- Carries all other parts of a two-jaw lathe chuck, 254 mm across, at 4,000 rpm in coolant. Depths run back from its front face; angles from the jaw line.
- Spindle plate: 220 mm spigot, at least 5 mm high; six M16 bolts on 171.4 mm at 60°, 90°, 120° and opposite.
- Plunger: 119.985 mm guide, 109 mm nose. Its shoulder stops at depth 24 under 28 kN; its back, then at 59, travels 25 mm to the plate.
- Two jaws: 39.96 mm wide, backs at 56; ribs 60 mm across, from 23.02 to 39.98. Each grips with 45 kN, 23 mm ahead of the face.
- Cover: 132.6 x 5 mm, flush; four M5 x 10 screws on 120 mm at 60° either side.
- Catch screws: M16 x 35 countersunk, from behind, radius 80, tips at 48.
- Work stops: four M8 on 222 mm, same angles as the cover screws.
- M10 lifting eye: rim, depth 54, at 90°.
- 500 a year.

The plunger sets the length: its back at 59 mm, 25 mm of travel and a 5 mm recess make 89 mm.

Each jaw's grip acts about 55 mm ahead of its ribs' middle, a tilt of 2.5 kN·m that presses hard on the guideways' ends. So the body is 42CrMo4, turned from forged bar, milled, hardened to 42 HRC and ground. Dies wouldn't pay at 500 a year.

The guideways are 40 mm wide with 61 x 17 mm side slots. That leaves 0.04 mm of sliding play and 0.5 mm at each rib tip. They lie in line, so one cutter runs through both. They are 56.5 mm deep, which leaves a 27.5 mm floor for the catch screws' threads and countersinks.

The 120 mm bore narrows to 110 mm at depth 24. The guideways interrupt this shoulder, but about 700 mm² remains and sees 40 MPa. Bolt heads sink into 26 x 18 mm counterbores.

A second M10 hole of the same depths lies opposite the eye's, at 270° and depth 54, for balance. With the eye taken out to run, its hole lacks about 13 g of steel at 115 mm radius. Alone, that would put the body 1,500 g·mm out of balance; balance grade G6.3 allows a 32.5 kg chuck 490 g·mm at 4,000 rpm. The two holes cancel out.

CAD program (build123d, mm):

```python
"""Body."""

from math import cos, radians, sin, sqrt, tan
from build123d import *

EDGE = 0.5
CHAMFER = 1
BODY_D, BODY_L, RIM_CHAMFER = 254, 89, 2
RECESS_D, RECESS_DEPTH = 220, 5  # power chuck 10 in: recess 220 H6 x 5
BOLT_CIRCLE, BOLT_HOLE, BOLT_CBORE, BOLT_CBORE_DEPTH = 171.4, 17.5, 26, 18  # for M16 bolts, as on an A2-8 nose
BOLT_ANGLES, SCREW_ANGLES = (60, 90, 120, 240, 270, 300), (60, 120, 240, 300)
FIXTURE_CIRCLE, FIXTURE_M = 222, 8
EYE_Z, EYE_M = -54, 10  # for a DIN 580 M10 lifting eye
RING_DS, RING_DEPTH = (142, 201), 0.5  # fine vee grooves in the face
WAY_W, WAY_DEPTH, RIB_SLOT_W, RIB_FRONT, RIB_BACK = 40, 56.5, 61, -23, -40
FIXTURE_DEPTH, EYE_DEPTH, COVER_TAP_DEPTH = 16, 20, 10
BORE_D, FRONT_BORE_D, STOP_Z = 120, 110, -24  # the shoulder between the bores takes the cylinder's push
CATCH_X = 80
CATCH_M = 16
CATCH_SINK = 35
RECESS_Z = RECESS_DEPTH - BODY_L
MOUTH_CORNERS = [(sqrt(BODY_D**2 - w**2) / 2, w / 2) for w in (WAY_W, RIB_SLOT_W)]  # where the guideways meet the rim
COVER_D = 133
COVER_CIRCLE = 120
COVER_M = 5
COVER_T = 5
COARSE = {4: 0.7, 5: 0.8, 6: 1, 8: 1.25, 10: 1.5, 12: 1.75, 16: 2}
DOWN = (Align.CENTER, Align.CENTER, Align.MAX)


def on_circle(d, angles):
    return [(d / 2 * cos(radians(a)), d / 2 * sin(radians(a))) for a in angles]


def core(m):
    """Tap drill for a coarse thread."""
    return round(m - COARSE[m], 1)


def drilled_depth(m, depth):
    """Depth of the tap drill under a blind thread."""
    return depth + 3 * COARSE[m]


def drill_hole(d, depth, thread=0, thread_depth=0, mouth=0):
    """The room of a drilled hole with its point, thread and countersink, down from z = 0."""
    with BuildPart() as hole:
        Cylinder(d / 2, depth, align=DOWN)
        with Locations((0, 0, -depth)):
            Cone(0, d / 2, d / 2 * tan(radians(31)), align=DOWN)
        if thread:
            Cylinder(thread / 2, thread_depth, align=DOWN)
        if mouth:
            Cone(0, mouth / 2, mouth / 2, align=DOWN)
    return hole.part


def tapped_hole(m, depth, mouth=0):
    return drill_hole(core(m), drilled_depth(m, depth), m, depth, mouth)


def vee_ring(d):
    """The room of a fine groove round the axis, down from z = 0."""
    with BuildPart() as ring:
        with BuildSketch(Plane.XZ):
            Polygon((d / 2 - RING_DEPTH, 0), (d / 2, -RING_DEPTH), (d / 2 + RING_DEPTH, 0), align=None)
        revolve(axis=Axis.Z)
    return ring.part


with BuildPart() as body:
    with BuildSketch(Plane.XZ) as section:
        mouths = [(FRONT_BORE_D / 2, STOP_Z), (BORE_D / 2, RECESS_Z), (RECESS_D / 2, -BODY_L)]
        Polygon(mouths[0], (BORE_D / 2, STOP_Z), mouths[1], (RECESS_D / 2, RECESS_Z), mouths[2], (BODY_D / 2, -BODY_L),
                (BODY_D / 2, 0), (COVER_D / 2, 0), (COVER_D / 2, -COVER_T), (FRONT_BORE_D / 2, -COVER_T), align=None)
        chamfer(section.vertices().group_by(Axis.X)[-1], RIM_CHAMFER)
        chamfer([section.vertices().sort_by_distance(mouth)[0] for mouth in mouths], CHAMFER)
    revolve(axis=Axis.Z)
    with BuildSketch(Plane.YZ):  # both guideways, in line
        Rectangle(WAY_W, WAY_DEPTH, align=(Align.CENTER, Align.MAX))
        with Locations((0, RIB_FRONT)):
            Rectangle(RIB_SLOT_W, RIB_FRONT - RIB_BACK, align=(Align.CENTER, Align.MAX))
    extrude(amount=BODY_D / 2, both=True, mode=Mode.SUBTRACT)
    for (x, y), front, back in zip(MOUTH_CORNERS, (0, RIB_FRONT), (-WAY_DEPTH, RIB_BACK)):  # chamfers at their mouths
        with BuildSketch(Plane.XY.offset(back)), PolarLocations(x, 2):
            Polygon((-CHAMFER, y), (-CHAMFER, -y), (0, -y - CHAMFER), (0, y + CHAMFER), align=None)
        extrude(amount=front - back, mode=Mode.SUBTRACT)
    with Locations(Location((0, 0, RECESS_Z), (180, 0, 0))), PolarLocations(CATCH_X, 2):
        CounterSinkHole(CATCH_M / 2, CATCH_SINK / 2, counter_sink_angle=90)
    with Locations(on_circle(BOLT_CIRCLE, BOLT_ANGLES)):
        CounterBoreHole(BOLT_HOLE / 2, BOLT_CBORE / 2, BOLT_CBORE_DEPTH)
        CounterSinkHole(BOLT_HOLE / 2, BOLT_CBORE / 2 + EDGE, counter_sink_angle=90)
    with Locations(on_circle(FIXTURE_CIRCLE, SCREW_ANGLES)):
        add(tapped_hole(FIXTURE_M, FIXTURE_DEPTH, FIXTURE_M + 2 * CHAMFER), mode=Mode.SUBTRACT)
    with Locations([(x, y, -COVER_T) for x, y in on_circle(COVER_CIRCLE, SCREW_ANGLES)]):
        add(tapped_hole(COVER_M, COVER_TAP_DEPTH), mode=Mode.SUBTRACT)
    with Locations(*[Plane((0, s * BODY_D / 2, EYE_Z), z_dir=(0, s, 0)) for s in (1, -1)]):  # the second is for balance
        add(tapped_hole(EYE_M, EYE_DEPTH, EYE_M + 2 * CHAMFER), mode=Mode.SUBTRACT)
    for d in RING_DS:
        add(vee_ring(d), mode=Mode.SUBTRACT)

result = body.part
```
